We need the housing that carries the fixed end of a ball screw and its servo motor. The screw throws a treadmill's platform sideways.

Datum: the screw's axis, at the outer face of the bearing pair; y runs toward the motor.
- Two angular contact bearings, 47 outside, from y = 0 to 28. A separate cap holds them from the screw's side.
- A lock nut, 32 across, from 28 to 41.
- A jaw coupling, 40 across, from 44 to 110. Its clamp screws, 7 from each end, take a 4 mm key and must be reached from above.
- The motor's flange at y = 125: 90 square, pilot 80 x 3, four M6 on a 100 circle.
- A milled steel bed, 48 below the axis, 100 wide, ending at y = 130. It may be drilled and tapped.

A plate passes 52 above the axis. The thrust is 12.5 kN either way in a runaway; the motor's peak is 11 N m. Bearings and motor must line up without adjustment. Sixty a year.

Bearing seat and motor pilot must share one axis, so a single block holds both. At sixty a year it is milled from 6061-T6 bar, 100 wide, 127 long and 96 high.

The 47 H7 seat is 30 deep. Its shoulder, open at 38, takes thrust toward the motor and lets the 32 lock nut pass. Four M5 threads on a 60 circle hold the cap. At the far end an 80 H7 recess, 4 deep, centres the motor.

Between them a pocket 56 wide and 76 long is open at the top for the clamp screws, and its floor leaves 6 under the coupling. The motor hub's screw sets its length: a 4 mm key, 4.6 across its corners, needs 2.3 to turn, and a pocket 71 long would leave it only 2 before the end wall. This one leaves 7, and the wall between pocket and motor recess is still 11 thick.

Four M8 screws in counterbores hold the block down. At some 16 kN each and a friction of 0.15 they resist 9.6 kN. Two 6 mm dowels take the rest of the 12.5 and fix the position.

The part in CadQuery (millimetres):

```python
"""Drive housing."""

import math
import cadquery as cq

SIDES = (-1, 1)


def sin(angle):
    return math.sin(math.radians(angle))


def cos(angle):
    return math.cos(math.radians(angle))


PITCH = {3: 0.5, 4: 0.7, 5: 0.8, 6: 1, 8: 1.25, 10: 1.5, 12: 1.75, 16: 2, 24: 1.5}
TAP_DRILL = {3: 2.5, 4: 3.3, 5: 4.2, 6: 5, 8: 6.8, 10: 8.5, 12: 10.2, 16: 14, 24: 22.5}
CLEAR = {3: 3.2, 4: 4.5, 5: 5.5, 6: 6.6, 8: 9, 10: 11, 12: 13.5}  # ISO 273
BASE_TUBE = (60, 60, 3, 5)
BASE_Z = 42
BASE_FLOOR = BASE_Z - BASE_TUBE[1] / 2
BED_TUBE = (100, 30, 3, 5)
BED_T = 10
BED_TOP = BASE_FLOOR + BED_TUBE[1] + BED_T
SCREW_Z = 100
THRUST_BEARING = (20, 47, 14)  # 7204 B: bore, outside, width
AXIS_H = SCREW_Z - BED_TOP
HOUSING_W = 100
HOUSING_L = 127
HOUSING_NECK = 38
HOUSING_SEAT = 30
POCKET_W, POCKET_FROM, POCKET_TO, POCKET_FLOOR, POCKET_R, COUPLING_HOLE = 56, 36, 112, 26, 11, 44  # room for the coupling, and for a key on its clamp screws
HOUSING_BOLT_X, HOUSING_BOLT_Y, HOUSING_GRIP, HOUSING_DOWELS = 40, (17, 92), 71, ((-20, 17), (20, 117))
CAP_PCD = 60
DOWEL_DEPTH = 9
CAP_THREAD = 12
MOTOR_THREAD = 13
SHIFT_SERVO = dict(side=90, length=221, gear=0, flange=10, pilot=80, pilot_h=3, pcd=100, screw=6, shaft=16, reach=40)


def ring(pcd, angles=(45, 135, 225, 315)):
    return [(pcd / 2 * cos(a), pcd / 2 * sin(a)) for a in angles]


def tapped(body, plane, points, d, depth):
    """Blind tapped holes at the points, drilled three pitches deeper."""
    for size, deep in ((d, depth), (TAP_DRILL[d], depth + 3 * PITCH[d])):
        body = body.copyWorkplane(cq.Workplane(plane)).pushPoints(points).hole(size, deep)
    return body


HOUSING_BOLTS = [(s * HOUSING_BOLT_X, y) for y in HOUSING_BOLT_Y for s in SIDES]


def make_drive_housing():
    """About the screw's axis, with y toward the motor; y = 0 is the block's outer face, 2 before the brief's datum."""
    near = cq.Plane(origin=(0, 0, 0), xDir=(1, 0, 0), normal=(0, -1, 0))
    far = cq.Plane(origin=(0, HOUSING_L, 0), xDir=(1, 0, 0), normal=(0, 1, 0))
    top = cq.Workplane("XY", origin=(0, 0, AXIS_H))
    bottom = cq.Workplane("XY", origin=(0, 0, -AXIS_H))

    pocket = (
        cq.Workplane("XY", origin=(0, (POCKET_FROM + POCKET_TO) / 2, -POCKET_FLOOR))
        .rect(POCKET_W, POCKET_TO - POCKET_FROM)
        .extrude(AXIS_H + POCKET_FLOOR)
        .edges("|Z")
        .fillet(POCKET_R)
    )
    housing = (
        cq.Workplane("XY", origin=(0, HOUSING_L / 2, 0))
        .box(HOUSING_W, HOUSING_L, 2 * AXIS_H)
        .cut(pocket)
    )

    housing = (
        housing.copyWorkplane(cq.Workplane(near))
        .hole(THRUST_BEARING[1], HOUSING_SEAT)  # H7
        .faces("<Y")
        .edges("%CIRCLE")
        .chamfer(0.5)
        .copyWorkplane(cq.Workplane(near))
        .hole(HOUSING_NECK, POCKET_FROM + 4)
    )
    housing = tapped(housing, near, ring(CAP_PCD), 5, CAP_THREAD)

    housing = (
        housing.copyWorkplane(cq.Workplane(far))
        .hole(SHIFT_SERVO["pilot"], SHIFT_SERVO["pilot_h"] + 1)  # H7
        .faces(">Y")
        .edges("%CIRCLE")
        .chamfer(0.5)
        .copyWorkplane(cq.Workplane(far))
        .hole(COUPLING_HOLE, HOUSING_L - POCKET_TO + 6)
    )
    housing = tapped(housing, far, ring(SHIFT_SERVO["pcd"]), 6, MOTOR_THREAD)

    return (
        housing.copyWorkplane(top)
        .pushPoints(HOUSING_BOLTS)
        .cboreHole(CLEAR[8], 15, 2 * AXIS_H - HOUSING_GRIP)
        .copyWorkplane(bottom)
        .pushPoints(HOUSING_DOWELS)
        .circle(6 / 2)
        .cutBlind(DOWEL_DEPTH)  # H7, for ISO 2338 dowels
        .copyWorkplane(bottom)
        .pushPoints(HOUSING_DOWELS)
        .circle(5.8 / 2)
        .cutBlind(DOWEL_DEPTH + 2)
    )


result = make_drive_housing()
```
